A robot's forearm ends in a fork, and the wall between its cheeks has a round window of 58 mm for fitting cables. Positions are from the window's centre.

- Close the window. Four M3 threads lie at the corners of a 58 mm square.
- The cheeks stand 90 mm apart, and the wall is 94 mm high.
- Behind the window a 12 mm bundle of cables passes, parallel to the wall and across its height. A plastic clip grips it and must be anchored here by an M4 screw, 14 mm to one side.
- The bundle twists half a turn each way behind the clip.
- The wrist, with the torch's hub on it, sweeps past at 12 mm.
- Weld spatter comes from the front.
- 200 a year.

The lid has two jobs, to shut the window and to anchor the cables. A flat plate does both. I make it 76 mm square, which covers the 58 mm window by 9 mm at the sides and leaves 7 mm to each cheek.

The clip's screw passes a 4.5 mm hole, 14 mm from the centre, into a nut behind the clip. Clip and lid are joined outside the forearm and go in as one, so nobody has to hold a nut inside.

The load is only the twist of five thin cables, and 2 mm of aluminium 5052 is stiff enough between screws 58 mm apart. With low screw heads it stays well clear of the wrist. The corners have an 8 mm radius. It is laser cut and tumbled, without any fold.

The part in build123d (millimetres):

```python
"""Fork lid."""

from typing import NamedTuple
from build123d import *

UP = (0, 0, 1)
HANGING = (Align.CENTER, Align.CENTER, Align.MAX)
LEAD_IN = 0.6
CLEAR = {3: 3.4, 4: 4.5, 5: 5.5, 6: 6.6, 8: 9, 10: 11, 12: 13.5, 16: 17.5, 20: 22}
HEAD = {3: 5.5, 4: 7, 5: 8.5, 6: 10, 8: 13, 10: 16, 12: 18, 16: 24, 20: 30}  # ISO 4762


def corners(half_a, half_b, centre=(0, 0)):
    return [(centre[0] + i * half_a, centre[1] + j * half_b) for i, j in ((1, 1), (-1, 1), (-1, -1), (1, -1))]


def point(way, level, spot):
    """A spot on the face that looks along way: (x, y) on a level face, (x, z) on a side, (y, z) on an end."""
    a, b = spot
    return Vector(a, b, level) if way[2] else Vector(a, level, b) if way[1] else Vector(level, a, b)


class Holes(NamedTuple):
    """Like holes in one face. kind: drill, sink (countersunk), tap, ream, pocket (milled) or seat (bored, with a lead-in)."""

    way: tuple
    level: float
    spots: list
    d: float
    depth: float
    kind: str = "drill"
    through: bool = False
    head: tuple = (0, 0)  # counterbore: diameter, depth
    pitch: float = 0

    def mouths(self, sunk=0):
        return [Plane(point(self.way, self.level, spot) - Vector(self.way) * sunk, z_dir=self.way).location for spot in self.spots]

    @property
    def drilled(self):
        """Depth of the tap drill."""
        return self.depth + (0 if self.through else 3 * self.pitch)

    def threads(self):
        return [{"male": False, "d": self.d, "pitch": self.pitch, "from": list(a.position), "to": list(b.position)} for a, b in zip(self.mouths(), self.mouths(self.depth))]


def clearance(way, level, spots, size, depth, sunk=0):
    return Holes(way, level, spots, CLEAR[size], depth, "drill", True, (HEAD[size] + (0.5 if size < 8 else 2), sunk) if sunk else (0, 0))


def drill(*patterns):
    """Cuts hole patterns into the part being built."""
    for holes in patterns:
        with Locations(*holes.mouths()):
            Cylinder(holes.d / 2, holes.depth, align=HANGING, mode=Mode.SUBTRACT)
            if holes.kind == "tap" and not holes.through:
                Cylinder((holes.d - holes.pitch) / 2, holes.drilled, align=HANGING, mode=Mode.SUBTRACT)
            if holes.kind == "sink":
                Cone(holes.d / 2, holes.head[0] / 2, (holes.head[0] - holes.d) / 2, align=HANGING, mode=Mode.SUBTRACT)
            elif holes.kind == "seat":
                Cone(holes.d / 2, holes.d / 2 + LEAD_IN, LEAD_IN, align=HANGING, mode=Mode.SUBTRACT)
            elif holes.head[0]:
                Cylinder(holes.head[0] / 2, holes.head[1], align=HANGING, mode=Mode.SUBTRACT)


def box(a0, a1, b0, b1, radius=0):
    return [(a0, b0, radius), (a1, b0, radius), (a1, b1, radius), (a0, b1, radius)]


def outline(points):
    """A polygon of corners (a, b) or (a, b, radius)."""
    with BuildSketch() as shape:
        with BuildLine():
            Polyline(*[p[:2] for p in points], close=True)
        make_face()
        for p in points:
            if p[2:] and p[2]:
                fillet(shape.vertices().sort_by_distance((*p[:2], 0))[0], p[2])
    return shape.sketch


def plate(shape, thickness, *patterns):
    with BuildPart() as flat:
        extrude(shape, thickness, dir=UP)
        drill(*patterns)
    return flat.part


P_CLIP_T = 1.2


class Clip(NamedTuple):
    bore: float

    @property
    def z(self):
        return self.bore / 2 + P_CLIP_T

    @property
    def reach(self):
        """From the cables to the screw."""
        return self.bore / 2 + 8


WRIST_CLIP = Clip(12)
FORK_LID_SPOTS = corners(29, 29)
FORK_LID, FORK_LID_T = box(-38, 38, -38, 38, 8), 2
FORK_LID_HOLES = clearance(UP, FORK_LID_T, FORK_LID_SPOTS, 3, FORK_LID_T)
FORK_LID_CLIP_HOLE = clearance(UP, FORK_LID_T, [(WRIST_CLIP.reach, 0)], 4, FORK_LID_T)  # a clip inside anchors the wrist's leads

result = plate(outline(FORK_LID), FORK_LID_T, FORK_LID_HOLES, FORK_LID_CLIP_HOLE)
```
